Between a motor's cast terminal box and the steel plate under it, water must be kept out of the opening where the leads come up.

- Plate: 96 mm wide, and longer than the box. The leads come up through a 24 mm hole in it, whose centre lies 30 mm from the middle of the box, along the plate.
- Box: flat floor 147 mm square with a round opening of 80 mm in its middle
- Four round metal feet, 12 mm across, stand under the box on a 72 mm square about that opening. They carry the screws' load and hold floor and plate 2 mm apart.
- The customer may lift the box and refit it turned by 90°, 180° or 270°; the seal must still fit.
- Both faces are painted, so slightly uneven.
- Splashing coolant and oil mist, IP65
- 2,000 pieces a year

The feet fix the gap, so the gasket only has to fill it. Soft closed-cell nitrile foam 3 mm thick is squeezed to 2 mm, a third of its height, which takes up uneven paint with little force. Oil mist reaches the gasket's outer edge and would swell an EPDM foam; nitrile withstands oil far better. Its life in oil mist and coolant is still to be tested. Solid rubber would need far more force for the same squeeze and could hold the box off its feet.

The outline is a 96 mm square, the full width of the plate, with the 80 mm opening in the middle and a 12.6 mm hole for each foot. All of it repeats every 90°, so one gasket serves each position of the box. The sealing band is 8 mm wide at the sides, 6 mm where the plate's hole reaches 2 mm under it, and still 4.6 mm between the opening and a foot.

It is a flat shape with round holes, so a steel-rule die cuts it from sheet in one stroke.

CAD program (CadQuery, mm):

```python
"""Box gasket."""

import cadquery as cq

PLATE_W = 96
BOX_GASKET_T = 3  # soft closed-cell nitrile foam, for the oil mist
BOX_PILOT_D = 12
BOX_PILOT_PLAY = 0.3
BOX_OPENING_D = 80
BOX_SCREW_AT = 36


def corners(at):
    return [(x, y) for x in (-at, at) for y in (-at, at)]


gasket = (
    cq.Workplane("XY")
    .box(PLATE_W, PLATE_W, BOX_GASKET_T, centered=(True, True, False))
    .edges("|Z")
    .fillet(6)
    .faces(">Z")
    .workplane(origin=(0, 0, BOX_GASKET_T))
    .hole(BOX_OPENING_D)
    .pushPoints(corners(BOX_SCREW_AT))
    .hole(BOX_PILOT_D + 2 * BOX_PILOT_PLAY)
)

result = gasket
```
